Closing a pool cleaner's dry box against 0.3 bar outside and 0.35 bar inside, this cover also houses the pump motor, 48 × 45 mm with a 16 mm pilot and a 6 mm shaft in two 12 × 4.5 mm lip seals. From the centre of the box's rim, x across and y aft, the wall is 210.5 × 102.5 mm with a 10 mm flange, a cord gasket, and screw holes at x 0, ±50 and ±100, y ±57, and at x ±111, y 0; the motor's axis is at y 18, its back 6 mm up, on a plate with holes at x ±40. Above it a propeller starts 74 mm up in a duct whose 57 mm mouth is at 73 mm, where no 12 mm finger may enter; the roof takes an M16 socket at (−62, 33), an M10 at (62, 33) and an M12 valve at (62, −33), 30,000 times a year. In the box under it lie two 36 mm gear motors along x, their axis at y −28 and 24 mm below the rim; a rib of the cover at x ±40 keeps each one's tail down in its saddle.

The motor must stay dry yet stand under its propeller, so a tower with 3 mm walls rises from the cover. The motor goes in from below. Its pilot seat and the seals' bore are formed in line, and its plate hangs on two blind bosses, so no fixing screw can leak.

At depth, 0.3 bar puts about 650 N on the cover. That presses it on the gasket, and ribs inside stiffen the roof. The tower stands 18 mm behind the middle, so a dished roof leans it forward. A gusset 20 mm high props it from the front. At 0.35 bar inside, each of the twelve screws holds about 63 N, besides the gasket's push.

Fourteen fins on the tower's top stand about 7.5 mm apart at their inner edges and keep fingers out while water passes. PC-ABS is tough and moulds true.

CAD program (CadQuery, mm):

```python
"""Box cover. The centre of the box's rim, from which the brief measures, lies here at x 0, y -29, z 101."""

import math
import cadquery as cq

DRAFT, LEAST = 1, 0.6  # degrees: usual, and on ribs, bores and deep cores
SIDES = (1, -1)  # left, right
PILOT = {2.2: 1.7, 2.9: 2.3, 3.5: 2.7, 4.2: 3.3}  # cored holes for thread-forming screws
CLEAR = {2.2: 2.5, 2.9: 3.2, 3: 3.4, 3.5: 3.9, 4.2: 4.6}
WHEELBASE = 204
AXLE_Z = 77
FRONT_Y = -WHEELBASE / 2
PILOT_PLAY = 0.06
MODULE = 2
RING_TEETH = 57
PINION_TEETH = 12
MESH = MODULE * (RING_TEETH - PINION_TEETH) / 2  # centre distance
MOTOR_Y = FRONT_Y + MESH
MOTOR_Z = AXLE_Z
PUMP_Y = -11
BOX_PLAN, BOX_Z, BOX_WALL, BOX_FLANGE = (0, -29, 210.5, 102.5, 9), (17, 101), 3, 10  # outside of the wall at its rim
BOX_SCREWS = [(x, y) for x in (-100, -50, 0, 50, 100) for y in (-86, 28)] + [(x, -29) for x in (-111, 111)]
SADDLE_AT = 40
MOTOR_D = 36
COVER_TOP, TOWER_TOP, RELIEF_AT = 120, 156, (62, -62)
GUSSET_T, GUSSET_HIGH, GUSSET_END = 2.2, 20, -74  # from the tower to the cover's front edge: it keeps the impeller upright in its duct under the water's pressure
PUMP_D = 48
PUMP_LONG = 45
PUMP_FACE = 152
PUMP_PILOT = 16
IMPELLER_Z = 175
DUCT_Z = IMPELLER_Z - 1
GUARD_FINS, GUARD_RING = 14, (20.5, 26.5)  # fins 7.5 apart round the duct's mouth keep fingers from the impeller
BULKHEADS = {"Panel": ((-62, 4), 16), "Sensor": ((62, 4), 10)}
PUMP_BACK, PUMP_SEAL_T = PUMP_FACE - PUMP_LONG, 4.5


def slope(degrees):
    return math.tan(math.radians(degrees))


def inset(outline, by):
    """The same outline drawn smaller all round."""
    x, y, long, wide, radius = outline
    return x, y, long - 2 * by, wide - 2 * by, radius - by if radius else 0


def oblong(long, wide, radius=0):
    sketch = cq.Sketch().rect(long, wide)
    return sketch.vertices().fillet(radius) if radius else sketch


def drafted(outline, z0, z1, draft=DRAFT):
    """A prism that has this outline (x, y, long, wide, radius) at z0 and narrows by the draft toward z1."""
    x, y, *foot = outline
    _, _, *head = inset(outline, abs(z1 - z0) * slope(draft))
    return (
        cq.Workplane("XY", origin=(x, y, z0))
        .placeSketch(oblong(*foot), oblong(*head).moved(cq.Location(cq.Vector(0, 0, z1 - z0))))
        .loft(ruled=True)
    )


def peg(x, y, d, z0, z1, draft=DRAFT):
    """A boss or core pin: d across at z0, narrowing by the draft toward z1."""
    high = abs(z1 - z0)
    up = cq.Vector(0, 0, math.copysign(1, z1 - z0))
    return cq.Workplane(obj=cq.Solid.makeCone(d / 2, d / 2 - high * slope(draft), high, cq.Vector(x, y, z0), up))


def cover_body(t=0.0):
    tray = drafted(inset(BOX_PLAN, t + 0.5), BOX_Z[1] - t, COVER_TOP - t, 3)
    tower = peg(0, PUMP_Y, PUMP_D + 1.8 + 2 * (BOX_WALL - t), COVER_TOP - 6, TOWER_TOP - t, LEAST)
    return tray.faces(">Z").edges().fillet(4.5 - t).union(tower.faces(">Z").edges().fillet(3.5 - t))


def make_box_cover():
    """No screw goes through it into the dry room."""
    rim, seals, pilot_r, (inner, outer) = BOX_Z[1], TOWER_TOP + 2 * PUMP_SEAL_T, (PUMP_PILOT + PILOT_PLAY) / 2, GUARD_RING
    cover = (
        cover_body()
        .union(drafted(inset(BOX_PLAN, -BOX_FLANGE), rim, rim + 3.5))
        .union(peg(0, PUMP_Y, 18.5, TOWER_TOP - 1, seals))
    )

    fin = drafted(((inner + outer) / 2, PUMP_Y, outer - inner, 2, 0.8), TOWER_TOP - 2.5, DUCT_Z - 1, 0.5)
    for k in range(GUARD_FINS):
        cover = cover.union(fin.rotate((0, PUMP_Y, 0), (0, PUMP_Y, 1), k * 360 / GUARD_FINS))

    root, foot, peak = PUMP_Y - PUMP_D / 2 - 2, COVER_TOP - 1, COVER_TOP + GUSSET_HIGH
    side_view = (
        cq.Workplane("YZ")
        .polyline([(root, foot), (root, peak), (GUSSET_END, COVER_TOP + 2), (GUSSET_END, foot)])
        .close()
        .extrude(GUSSET_T, both=True)
    )
    gusset = drafted((0, (root + GUSSET_END) / 2, GUSSET_T, root - GUSSET_END, 0), foot, peak, LEAST)
    cover = cover.union(gusset.intersect(side_view))

    cover = cover.cut(cover_body(BOX_WALL))

    ribs = [(side * x, BOX_PLAN[1], 2.2, 110, 0) for x in (SADDLE_AT, 82) for side in SIDES] + [(0, -64, 2.2, 50, 0)]
    within = cover_body(1.5)
    for rib in ribs:
        cover = cover.union(drafted(rib, COVER_TOP - 1, PUMP_BACK + 1).intersect(within))
    for side in SIDES:
        cover = cover.union(drafted((side * SADDLE_AT, MOTOR_Y, 2.4, 18, 0), COVER_TOP - 1, MOTOR_Z + MOTOR_D / 2 + 0.2))

    # blind bosses for the motor's plate, the seat of its pilot, and in line with that the bore for two 6 x 12 x 4.5 lip seals
    for side in SIDES:
        cover = cover.union(peg(side * SADDLE_AT, PUMP_Y, 7.6, COVER_TOP - 1, PUMP_BACK))
    cover = cover.union(peg(0, PUMP_Y, PUMP_PILOT + 4, TOWER_TOP - 2, PUMP_FACE + 0.4))
    for side in SIDES:  # the cored holes are wider in stiff plastics
        cover = cover.cut(peg(side * SADDLE_AT, PUMP_Y, PILOT[3.5] + 0.08 * 3.5, PUMP_BACK, COVER_TOP - BOX_WALL, LEAST))
    bore = (
        cq.Workplane("XZ", origin=(0, PUMP_Y, 0))
        .polyline([
            (0, PUMP_FACE), (pilot_r + 0.7, PUMP_FACE), (pilot_r, PUMP_FACE + 0.7), (pilot_r, PUMP_FACE + 2.4),
            (3.6, PUMP_FACE + 2.4), (3.6, TOWER_TOP), (6, TOWER_TOP), (6, seals - 0.5), (6.4, seals), (0, seals),
        ])
        .close()
        .revolve(360, (0, 0, 0), (0, 1, 0))
    )
    cover = cover.cut(bore)

    screws = cq.Workplane("XY", origin=(0, 0, rim - 1)).pushPoints(BOX_SCREWS).circle(CLEAR[3.5] / 2).extrude(5)
    cover = cover.cut(screws)

    necks = [*BULKHEADS.values(), (RELIEF_AT, 12)]  # M16 and M10 of the sockets, M12 of the relief valve
    for at, neck in necks:
        cover = cover.cut(cq.Workplane("XY", origin=(*at, COVER_TOP - 4)).circle((neck + 0.2) / 2).extrude(5))
    return cover


result = make_box_cover()
```
